Three of these gears roll between a sun and a fixed ring and push the output carrier of a small gearbox round. Each turns on a 4 mm pin, with a needle roller cage for a 7 mm running bore, 7 mm long, between.

From the pin's axis the sun's axis is 10.8 mm away: 27 teeth, shift +0.5. The ring round both has 81 teeth, shift −0.5, thinned by 0.03 mm, with its root circle 33 mm across. Module 0.4, pressure angle 20°. Along the pin there is 7.2 mm between a steel washer and the carrier.

The worst output torque is 15 N m, which puts 463 N on each pin. Lost motion should be small, but the ring cannot shift and the mesh with it needs about 0.06 mm of radial room. Lithium grease, slow running. That makes 60,000 gears a year.

The needles run straight on the gear's bore, so bore and teeth both have to be hard. That settles the material and route: 16MnCr5, turned, hobbed, case-hardened, then the bore ground to 7.01 mm.

The centre distance gives the teeth: 2 × 10.8 / 0.4 − 27 = 27. A shift of −0.5 answers the sun's +0.5 and brings the tip to 11.2 mm. The gear then reaches 10.8 + 5.6 = 16.4 mm from the main axis, 0.1 mm inside the ring's roots.

Half the pin's load, 231 N, comes through each mesh. The gear is 7 mm wide, as wide as the space allows with 0.2 mm of end play, so the teeth carry 33 N a millimetre. Under the roots 1.2 mm of rim remains round the needles.

The teeth are thinned by only 0.012 mm to limit lost motion. With the ring's 0.03 mm that gives 0.042 / (2 tan 20°) = 0.058 mm of radial room. A 0.2 mm lead-in at both ends eases assembly.

The part in FreeCAD (millimetres):

```python
"""Second planet."""

from math import acos, cos, degrees, pi, radians, sin, tan

import FreeCAD as App
import Part
from FreeCAD import Vector

G6 = 0.01  # ground bores of the planets
SMALL_EDGE = 0.2
MODULE, PRESSURE_ANGLE, SHIFT = 0.4, 20, 0.5
BACKLASH = 0.012  # off the teeth of the planets and the floating second sun
PLANET2 = 27
WIDTH2 = 7
CAGE_D = 7


def polar(r, angle):
    return Vector(r * cos(radians(angle)), r * sin(radians(angle)), 0)


def tip_d(teeth, shift):
    return MODULE * (teeth + 2 + 2 * shift)


def involute_teeth(teeth, shift, root_r, tip_r, thinning):
    """Outline of a spur gear with a tooth on +x."""
    base_r = MODULE * teeth / 2 * cos(radians(PRESSURE_ANGLE))
    thickness = MODULE * (pi / 2 + 2 * shift * tan(radians(PRESSURE_ANGLE))) - thinning

    def half_angle(r):
        a, b = radians(PRESSURE_ANGLE), acos(min(1, base_r / r))
        return degrees(thickness / (MODULE * teeth) + tan(a) - a - tan(b) + b)

    radii = [max(root_r, base_r) + (tip_r - max(root_r, base_r)) * t for t in (0, 0.4, 1)]
    foot = half_angle(root_r)
    pitch = 360 / teeth

    outline = []
    for i in range(teeth):
        at = i * pitch
        rising = [polar(r, at - half_angle(r)) for r in radii]
        falling = [polar(r, at + half_angle(r)) for r in radii]
        if root_r < base_r:
            outline.append(Part.LineSegment(polar(root_r, at - foot), rising[0]))
        outline += [
            Part.Arc(*rising),
            Part.Arc(rising[2], polar(tip_r, at), falling[2]),
            Part.Arc(falling[2], falling[1], falling[0]),
        ]
        if root_r < base_r:
            outline.append(Part.LineSegment(falling[0], polar(root_r, at + foot)))
        outline.append(
            Part.Arc(
                polar(root_r, at + foot),
                polar(root_r, at + pitch / 2),
                polar(root_r, at + pitch - foot),
            )
        )
    return Part.Wire([curve.toShape() for curve in outline])


def spur(teeth, shift, width, thinning=BACKLASH):
    """A gear on z = 0, with a lead-in at both ends of its teeth."""
    tip = tip_d(teeth, shift)
    outline = involute_teeth(teeth, shift, tip / 2 - 2.25 * MODULE, tip / 2, thinning)
    blank = Part.makeCylinder(tip / 2, width)
    rims = [e for e in blank.Edges if isinstance(e.Curve, Part.Circle)]
    blank = blank.makeChamfer(SMALL_EDGE, rims)
    # the seam of the blank lies in a gap between two teeth
    blank.rotate(Vector(0, 0, 0), Vector(0, 0, 1), 180 / teeth)
    return blank.common(Part.Face(outline).extrude(Vector(0, 0, width)))


teeth = PLANET2
width = WIDTH2
bore = CAGE_D

result = spur(teeth, -SHIFT, width).cut(
    Part.makeCylinder((bore + G6) / 2, width + 2, Vector(0, 0, -1))
)
Part.show(result)
```
